Parts 10 to 16 mm wide leave a narrow ledge in single file and enter the curved discharge lane of a bowl feeder. Design the outer lip that gathers them into the lane.

Datum is the centre of the lane's arc, on the lane's floor: x points to the exit, y to the rear, angles run anticlockwise from x.

- The guide along the ledge ends at (-204, -81), the ledge's outer edge at (-215, -87). Wide parts overhang that edge.
- The lane's inner fence is a 71 mm straight that runs tangentially into an arc of radius 205.5 at 221°.
- At 235° your lip meets the next rail. That has its inner face at radius 223, is 2 mm thick, and reaches from 2 mm below the floor's face to 3 mm above it.
- The floor is 2 mm thick and will be cut to follow your lip.

Two 10 mm parts must not get through abreast. It all shakes at 120 Hz and is wiped wet. Make 60 a year.

A wide entry and a narrow lane have to be joined without a corner. The lip therefore starts as a 92 mm straight and runs tangentially into 10° of arc at radius 223.

The straight makes the entry possible. An arc of 223 carried on to the ledge would pass only 3.7 mm from the guide's end and block the way. With the straight, the lane is 23 mm wide where the fence begins, and a 16 mm part that overhangs the ledge clears the lip by about 6 mm. By 225° the lane has closed to 223 - 205.5 = 17.5 mm. A 16 mm part still passes there, but two of 10 don't.

The section copies the next rail: 2 mm thick, from 2 below the floor's face to 3 above. So the parts slide past a flush joint, and the floor's whole edge butts on the lip. A gap of 0.17 mm is left at that joint for the weld.

It is a laser-cut strip of 304 stainless, rolled except for its straight start.

CAD program (FreeCAD, mm):

```python
"""Mouth rail. A lip that gathers the file as it leaves the ledge; it butts on the low rail."""

from math import cos, degrees, radians, sin

import FreeCAD as App
import Part
from FreeCAD import Vector

ROOT_GAP = 0.17
TRACK_T = 2
EXIT_R = 223
MOUTH_AT, MOUTH_L = 225, 92  # the outer lip runs straight back to the ledge, where the lane is 23 wide
LOW_RAIL_FROM = 235
LOW_RAIL_UP = 3


def polar(radius, angle):
    """A point on the underside of the track."""
    return Vector(radius * cos(radians(angle)), radius * sin(radians(angle)), -TRACK_T)


def short_of(angle, radius):
    """Where a length of track ends that butts on the next one at angle."""
    return angle - degrees(ROOT_GAP / radius)


# Drawn with the mouth on the x axis, then turned to its place
inner, outer = EXIT_R, EXIT_R + TRACK_T
sweep = short_of(LOW_RAIL_FROM, EXIT_R) - MOUTH_AT
back = Vector(0, -MOUTH_L, 0)

profile = Part.Wire([
    Part.makeLine(polar(inner, 0) + back, polar(outer, 0) + back),
    Part.makeLine(polar(outer, 0) + back, polar(outer, 0)),
    Part.Arc(polar(outer, 0), polar(outer, sweep / 2), polar(outer, sweep)).toShape(),
    Part.makeLine(polar(outer, sweep), polar(inner, sweep)),
    Part.Arc(polar(inner, sweep), polar(inner, sweep / 2), polar(inner, 0)).toShape(),
    Part.makeLine(polar(inner, 0), polar(inner, 0) + back),
])
rail = Part.Face(profile).extrude(Vector(0, 0, TRACK_T + LOW_RAIL_UP))

result = rail.rotated(Vector(0, 0, 0), Vector(0, 0, 1), MOUTH_AT)
Part.show(result)
```
